Where the robot's cables leave the top of the vertical axis they lean over towards a clamp 150 mm to one side, and drag on the rim as the turret turns ±165°. We need a mouth that spares them that edge.

It goes into the top of a fixed steel tube with a bore of 53.3 mm; the tube's end face is only 0.8 mm wide. Inside the tube, 24.4 mm below that face, ends a loose plastic liner with a 49 mm bore. Your part must keep the liner from climbing out, but leave it a few tenths of play. Round the tube the turret turns: a motor flange passes 41.5 mm from the axis, and a floor lies 6 mm below the tube's end. There is no room for a tool from the side, only from above. 400 a year.

I turn this from acetal, because it is a plain body of revolution and cables slide on it dry.

The bore is 49 mm, in line with the liner. At the top it opens with an 8 mm radius, so the cables roll over a curve and not an edge. That radius needs 49 + 16 = 65 mm, so the flange is 70 mm across and 10 mm high. It clears the passing motor by 41.5 − 35 = 6.5 mm.

A spigot is to hold the part without screws. It is 53.4 mm in a 53.3 mm bore, with a 2.2 mm wall. The squeeze gives about 0.43 MPa over the 3,000 mm² beside its grooves, and at a friction of 0.2 that holds some 260 N when new. Acetal creeps, so the grip will fall. Cold takes the rest: on this diameter acetal shrinks about 0.005 mm per kelvin more than steel, so some 19 K below the temperature at which it was fitted the 0.1 mm of squeeze is gone, and on squeeze alone the cables could lift the part and let the liner out. So the upper half of the spigot has two grooves, 3 mm wide and 0.5 mm deep, which are filled flush with epoxy just before the part goes in. Epoxy hardly sticks to acetal, but it keys into the grooves and sticks to the steel, once the top of the tube's bore is rubbed bright with emery cloth and degreased. It meets the steel over 1,000 mm², which at a cautious 2 MPa holds 2,000 N. Even 40 K below the fitting temperature, with all the squeeze crept away, the spigot draws in by only 0.1 mm all round, so 0.4 mm of each groove's depth stays keyed.

The spigot is 24 mm long. It stops 0.4 mm above the liner, which keeps the liner in but lets it grow when warm.

The model, in CadQuery:

```python
"""Upper bell mouth, drawn upside down: its mouth is at z = 0, the tube's end face at z = 10, and the spigot points up."""

import cadquery as cq

EDGE = 0.5  # chamfer on turned corners

TUBE_BORE = 53.3
BELL_D = 70
BELL_R = 8
BELL_H = 10
BELL_SPIGOT = 24
SPIGOT_D = TUBE_BORE + 0.1
LINER_BORE = 49
GLUE_STARTS, GLUE_W, GLUE_DEPTH = (BELL_H + 3, BELL_H + 8), 3, 0.5  # the spigot's grooves for epoxy, which holds when cold and creep have taken the squeeze


def make_upper_bell_mouth():
    piece = (
        cq.Workplane("XY")
        .circle(BELL_D / 2)
        .extrude(BELL_H)
        .edges("%CIRCLE")
        .chamfer(EDGE)
        .faces(">Z")
        .workplane()
        .circle(SPIGOT_D / 2)
        .extrude(BELL_SPIGOT)
        .faces(">Z")
        .workplane()
        .hole(LINER_BORE)
    )
    piece = piece.faces(">Z").edges().chamfer(EDGE)
    piece = piece.faces("<Z").edges(cq.selectors.RadiusNthSelector(0)).fillet(BELL_R)

    root = SPIGOT_D - 2 * GLUE_DEPTH
    for low in GLUE_STARTS:
        groove = (
            cq.Workplane("XY", origin=(0, 0, low))
            .circle(root / 2 + 4)
            .circle(root / 2)
            .extrude(GLUE_W)
        )
        piece = piece.cut(groove)
    return piece


result = make_upper_bell_mouth()
```
